A dispenser's vertical axis hangs in front of a fixed cover, while its guide blocks run behind that cover. This carriage joins the two.

Datum: its middle, on the rail seat; x along travel, y up, z forward.
- Four blocks at x ±30, y ±27, tops at z 13, M3 threads on 15 x 20.
- Belt inside y ±10.4, up to z 18. Its clamp, from y −13 to 3 with its open face at z 19, has M3 threads at x ±7.5, y −3, and must be shut from the front.
- Travel ±150. Stops at x ±201, y 35 meet its ends 3 mm beyond.
- Beam lips: from y ±41.3 at z 15 to ±45 at z 20.2, then flat out to ±50.
- Cover: y ±40, from z 31; ribs at y ±15 reach back to z 25.
- Vertical axis: flat back at z 42, M5 screws at x ±15, y ±46.75; two 6 mm dowels, at (37, 46.75) and (−37, −46.75).
- Sensor flag: M3 at the left end, y −25 and −31, z 18.5.
- Load: 80 N, up to 110 in front.
- 300 yearly.

The only way to the front is round the cover's edges, so the section has an arm above and one below. It is the same along the whole length and is extruded in 6063-T6, then sawn to 96 mm, which puts its ends 3 mm from the stops at full travel. Only the faces for the blocks and the vertical axis are milled.

Each arm is 10.5 mm thick and passes the cover with 1.5 mm to spare. That thickness takes M5 threads 12.3 mm deep and the pressed dowels. Grooves 1 mm deep keep the front face 2 mm clear of the cover's ribs, and the flanks slope to pass the beam's lips.

A 26.4 mm wide tunnel leaves room for the belt, and 0.2 mm beside the clamp. Its roof at z 19 comes down on the clamp and shuts it. The block screws are sunk to z 20, which leaves 7 mm of metal under their heads. The load tips the carriage with 80 x 110 / 54 / 2 = about 81 N a block.

The model, in build123d:

```python
"""X carriage."""

import math
from functools import cache
from build123d import *

UP = (0, 0, 1)
HANGING = (Align.CENTER, Align.CENTER, Align.MAX)
BOTH = (-1, 1)
PITCH = {3: 0.5, 4: 0.7, 5: 0.8, 6: 1}
TAP_DRILL = {3: 2.5, 4: 3.3, 5: 4.2, 6: 5}
CLEARANCE = {3: 3.4, 4: 4.5, 5: 5.5, 6: 6.6}
COUNTERBORE = {3: 6, 4: 8, 5: 10, 6: 11}
COUNTERSINK = 2.24  # head diameter over thread diameter, ISO 10642
LEAD_IN = 0.5
DOWEL_D = 6
DOWEL_IN = 7
DOWEL_PRESS = DOWEL_D - 0.02
AXIS_WALL = 5
SEAT_W = 66
X_SEAT_Y = 479
Z_SEAT_Y = 432
RAIL_W = 12
BLOCK_H = 13
BLOCK_SCREWS = (15, 20)
RAIL_Y = (SEAT_W - RAIL_W) / 2
BLOCK_X = {"X": 30, "Y": 30, "Z": 18}
CARRIAGE_L = {"X": 96, "Y": 100, "Z": 62}
CARRIAGE_TOP, BLOCK_SCREW_SEAT, TUNNEL_W, TUNNEL_H = 24, 20, 26.4, 19
CLAMP_SCREWS = (7.5, -3)
CLAMP_X = {"X": 0, "Y": 0, "Z": 17}
HOME_END = {"X": -1, "Y": -1, "Z": 1}
FLAG_SCREWS = (25, 31)
PLATE_MIDDLE = (BLOCK_H + CARRIAGE_TOP) / 2
BODY_SCREW_Y = 15
ARM_Y, ARM_T, DOWEL_X = 46.75, 10.5, 37
ARM_Z = X_SEAT_Y - Z_SEAT_Y - AXIS_WALL


def at(point, out=UP):
    return Plane(origin=point, z_dir=out).location


def grid(x_pitch, y_pitch, x=0, y=0, z=0):
    """The four corners of a hole pattern."""
    return [(x + i * x_pitch / 2, y + j * y_pitch / 2, z) for i in BOTH for j in BOTH]


def outline(corners, radius=0.0):
    """A face through corners (a, b) or (a, b, radius)."""
    radii = [c[2] if len(c) > 2 else radius for c in corners]
    with BuildSketch() as face:
        Polygon(*[c[:2] for c in corners], align=None)
        for r in sorted(set(radii) - {0}, reverse=True):
            spots = [c[:2] for c, own in zip(corners, radii) if own == r]
            fillet([v for v in face.vertices() if any(math.dist((v.X, v.Y), s) < 1e-4 for s in spots)], r)
    return face.sketch


def mirrored(half):
    """The corners of a symmetric outline, from those of its right half."""
    return [*half, *[(-c[0], *c[1:]) for c in reversed(half)]]


def drilled(points, out, d, depth):
    """Holes from the face that looks along out."""
    with Locations(*[at(p, out) for p in points]):
        Cylinder(d / 2, depth, align=HANGING, mode=Mode.SUBTRACT)


def tapped(points, out, m, depth, blind=True):
    drilled(points, out, m, depth)
    if blind:
        drilled(points, out, TAP_DRILL[m], depth + 2.5 * PITCH[m])


def counterbored(points, out, m, depth, sunk):
    drilled(points, out, CLEARANCE[m], depth)
    drilled(points, out, COUNTERBORE[m], sunk)


def countersunk(points, out, m, depth, rise=0.0):
    """rise: how far the cone runs on above the screw's head, in a curved face."""
    drilled(points, out, CLEARANCE[m], depth)
    top, bottom = COUNTERSINK * m / 2 + rise, CLEARANCE[m] / 2
    with Locations(*[at(Vector(p) + Vector(out) * rise, out) for p in points]):
        Cone(bottom, top, top - bottom, align=HANGING, mode=Mode.SUBTRACT)


def lead_in(points, out, d):
    with Locations(*[at(p, out) for p in points]):
        Cone(d / 2, d / 2 + LEAD_IN, LEAD_IN, align=HANGING, mode=Mode.SUBTRACT)


def reamed(points, out, d, depth):
    """Dowel holes, with a lead-in."""
    drilled(points, out, d, depth)
    lead_in(points, out, d)


def block_places(axis):
    return grid(2 * BLOCK_X[axis], 2 * RAIL_Y)


def block_screws(axis, z):
    return [p for x, y, _ in block_places(axis) for p in grid(*BLOCK_SCREWS, x, y, z)]


def clamp_screws(axis):
    return [(CLAMP_X[axis] + s * CLAMP_SCREWS[0], CLAMP_SCREWS[1], CARRIAGE_TOP) for s in BOTH]


def flag_screws(axis, proud=0):
    end = HOME_END[axis]
    return [(end * (CARRIAGE_L[axis] / 2 + proud), end * y, PLATE_MIDDLE) for y in FLAG_SCREWS]


def tunnel():
    """Corners of a carriage's underside, round the belt."""
    return [(TUNNEL_W / 2, TUNNEL_H, 0.2), (TUNNEL_W / 2, BLOCK_H)]


def carriage_holes(axis, top=CARRIAGE_TOP):
    counterbored(block_screws(axis, top), UP, 3, top - BLOCK_H, top - BLOCK_SCREW_SEAT)
    countersunk(clamp_screws(axis), UP, 3, CARRIAGE_TOP - TUNNEL_H)
    tapped(flag_screws(axis), (HOME_END[axis], 0, 0), 3, 6)


def x_carriage_section():
    """Its two arms reach round the cover's edges to the vertical axis."""
    inner, outer = ARM_Y - ARM_T / 2, ARM_Y + ARM_T / 2
    rib_way = [(y, CARRIAGE_TOP - deep, 0.3) for y, deep in ((21, 0), (21, 1), (10, 1), (10, 0))]  # under the cover's ribs
    return outline(mirrored([*tunnel(), (40.3, BLOCK_H), (40.3, 16.8), (44.5, 22), (47, 22), (outer, 27), (outer, ARM_Z), (inner, ARM_Z),
                             (inner, 29.5), (36, CARRIAGE_TOP), *rib_way]), 0.5)


ARM_SCREWS = grid(2 * BODY_SCREW_Y, 2 * ARM_Y, z=ARM_Z)
ARM_DOWELS = [(s * DOWEL_X, s * ARM_Y, ARM_Z) for s in BOTH]


@cache
def make_x_carriage():
    with BuildPart() as carriage:
        extrude(Plane.YZ * x_carriage_section(), CARRIAGE_L["X"] / 2, both=True)
        carriage_holes("X", top=30)
        tapped(ARM_SCREWS, UP, 5, 12.3)
        reamed(ARM_DOWELS, UP, DOWEL_PRESS, DOWEL_IN + 1)
    return carriage.part


result = make_x_carriage()
```
